When a disk drive stops, this lever must bar its parked head arm against knocks. When the disk spins, its wind must open the lever. No current is available.

Datum: the axis of its fixed 2.5 mm pin; z0 is the lower of two steel plates, the upper lies at z4.6. Toward the disk both plates end 3.9 mm from the axis, between 180° and 291°. The disk, 95 mm across, turns anticlockwise about (-25,-46), top face z0.85. The lid is at z8.5.

The arm's lug has a round end 2.8 across, z1.55–3.05. Parked, it stands 9.0 mm out at 107.6° and would swing clockwise about (-13,9.2), pushing with up to 3.2 N. A fixed collar, 6.6 across, z0–1.1, stands 8.82 mm out at 34.8°; use it as stop for 30° of clockwise opening. Above it, up to z3.6, its post carries a rubber ring about 6.2 across, which the lever must not touch.

A hairspring, 5.5 mm inside, surrounds the hub above z3.1 and shuts the lever with 0.007 N mm. Shocks: 350 g. 2,000,000 a year.

With only 0.007 N mm to shut it, the lever must be light, run dry and be balanced. It is injection-moulded in acetal, and its bore is reamed to 2.54 mm for 0.04 mm of play on the pin.

A cam of 7.2 mm radius stands 0.4 mm from the parked lug and bars its way. The cam is 2.8 mm thick, from z 0.25 to 3.05, so it meets both lug and collar. A notch in its edge spans the collar, and the notch's two corners end the 30-degree swing.

The vane points at 250 degrees and reaches 14 mm out over the disk. It starts 4.4 mm from the axis, so it can rise past the upper plate's edge, to z 6.95. Its stem slopes up away from the disk.

The cam's mass, opposite, balances the vane, so a straight shock does not turn the lever. The 4.8 mm hub leaves 0.3 mm under the upper plate.

The model, in FreeCAD:

```python
"""Latch."""

import FreeCAD as App
import Part
from FreeCAD import Vector
from math import acos, atan2, cos, degrees, dist, hypot, radians, sin, tan

DEEP_DRAFT = 3
SPINDLE = (0, 50.8)
PIVOT = (12, 106)
REACH = 52
TRACK_IN = 20
TRACK_OUT = 45
ARM_T = 1.5
YOKE_SEAT = 8.2
YOKE_T = 2.5
MAGNET_T = 1.2
AIR_GAP = 0.35
COIL_ANGLE = 26
FORK_W = 2.2
STOP_D = 6
STOP_ALONG = 20
SPACER_COLLAR = (6.6, 1.1)
REAR_POST = 32.5
LATCH_AT = (13, -9.2)
LATCH_HUB = 4.8
LATCH_BORE = 2.54
LATCH_OPEN = 30
LATCH_PLAY = 0.4
CAM_R, CAM_ARC, CAM_T, VANE_R, VANE_ANGLE, VANE_T, VANE_H = 7.2, (-6, 130), 2.8, (4.4, 14), 250, 0.9, 3.9


def polar(r, angle, about=(0, 0)):
    return about[0] + r * cos(radians(angle)), about[1] + r * sin(radians(angle))


def bearing_of(a, b):
    return degrees(atan2(b[1] - a[1], b[0] - a[0]))


def angle_between(a, b, across):
    """The angle between the sides a and b of a triangle."""
    return degrees(acos((a * a + b * b - across * across) / (2 * a * b)))


SPAN = dist(PIVOT, SPINDLE)
PARK = bearing_of(SPINDLE, PIVOT) - angle_between(SPAN, REACH, TRACK_IN)  # the way that the coil points
SWING = angle_between(SPAN, REACH, TRACK_OUT) - angle_between(SPAN, REACH, TRACK_IN)
MIDDLE = PARK - SWING / 2
STOP_OFF = FORK_W + STOP_D / 2
STOPS_AT = [polar(hypot(STOP_ALONG, STOP_OFF), MIDDLE + s * (SWING / 2 + COIL_ANGLE + degrees(atan2(STOP_OFF, STOP_ALONG)))) for s in (-1, 1)]
POSTS_AT = [*STOPS_AT, polar(REAR_POST, MIDDLE)]  # from the arm's pivot; the first post carries the collar that stops the latch
POSTS = [(PIVOT[0] + x, PIVOT[1] + y) for x, y in POSTS_AT]
LATCH = (PIVOT[0] + LATCH_AT[0], PIVOT[1] + LATCH_AT[1])
POST, POST_ANGLE = dist(LATCH, POSTS[0]), bearing_of(LATCH, POSTS[0])  # the outer stop's post, from the latch's pin
YOKE_GAP = 2 * (MAGNET_T + AIR_GAP) + ARM_T
GAP_Z = YOKE_SEAT + YOKE_T
ARM_Z = GAP_Z + MAGNET_T + AIR_GAP
CAM_TOP = ARM_Z + ARM_T - GAP_Z


def sector(radii, angles, corner):
    """A piece of a ring, as thick as the cam, with round corners."""

    def at(r, angle):
        return Vector(*polar(r, angle), CAM_TOP - CAM_T)

    middle = sum(angles) / 2
    outline = Part.Wire([
        Part.LineSegment(at(radii[0], angles[0]), at(radii[1], angles[0])).toShape(),
        Part.Arc(at(radii[1], angles[0]), at(radii[1], middle), at(radii[1], angles[1])).toShape(),
        Part.LineSegment(at(radii[1], angles[1]), at(radii[0], angles[1])).toShape(),
        Part.Arc(at(radii[0], angles[1]), at(radii[0], middle), at(radii[0], angles[0])).toShape(),
    ])
    piece = Part.Face(outline).extrude(Vector(0, 0, CAM_T))
    return piece.makeFillet(corner, [e for e in piece.Edges if e.BoundBox.ZLength > CAM_T / 2])


def boss(at, d, start, end):
    """A round boss, d across at its end, with draft."""
    high = abs(end - start)
    return Part.makeCone(
        d / 2 + high * tan(radians(DEEP_DRAFT)), d / 2, high, Vector(*at, start), Vector(0, 0, end - start)
    )


def latch_moulding():
    """Shut, its cam bars the arm's lug; the disk's wind on the vane turns it open. The cam balances the vane about the pin,
    and the corners of its notch meet the steel collar of the outer post, clear of the rubber."""
    origin, up = Vector(0, 0, 0), Vector(0, 0, 1)
    corner = angle_between(POST, CAM_R, SPACER_COLLAR[0] / 2)
    cam = sector((1, CAM_R), CAM_ARC, 0.5).cut(
        sector((POST - SPACER_COLLAR[0] / 2 - LATCH_PLAY, POST), (POST_ANGLE - corner, POST_ANGLE + LATCH_OPEN + corner), 0.5)
    )

    # the vane's stem rises away from the disk
    side = [(0, CAM_TOP - ARM_T), (VANE_R[1], CAM_TOP - 0.6), (VANE_R[1], CAM_TOP), (0, CAM_TOP)]
    outline = Part.makePolygon([Vector(x, -VANE_T / 2, z) for x, z in side + side[:1]])
    stem = Part.Face(outline).extrude(Vector(0, VANE_T, 0)).rotated(origin, up, VANE_ANGLE)

    # the vane narrows upwards, with half a cone at each end
    foot = VANE_T / 2
    tip = foot - VANE_H * tan(radians(0.5))
    inner = Vector(VANE_R[0] + foot, 0, CAM_TOP)
    outer = Vector(VANE_R[1] - foot, 0, CAM_TOP)
    section = [(-foot, 0), (foot, 0), (tip, VANE_H), (-tip, VANE_H)]
    outline = Part.makePolygon([inner + Vector(0, y, z) for y, z in section + section[:1]])
    vane = Part.Face(outline).extrude(outer - inner).multiFuse([
        Part.makeCone(foot, tip, VANE_H, inner, up, 180).rotated(inner, up, 90),
        Part.makeCone(foot, tip, VANE_H, outer, up, 180).rotated(outer, up, -90),
    ]).rotated(origin, up, VANE_ANGLE)

    return cam.multiFuse([
        stem,
        vane,
        boss((0, 0), LATCH_HUB, CAM_TOP, YOKE_GAP - 0.3),
        boss((0, 0), LATCH_HUB, CAM_TOP, 0),
    ])


bore = Part.makeCylinder(LATCH_BORE / 2, YOKE_GAP + 2, Vector(0, 0, -1))
result = latch_moulding().cut(bore).removeSplitter()
Part.show(result)
```
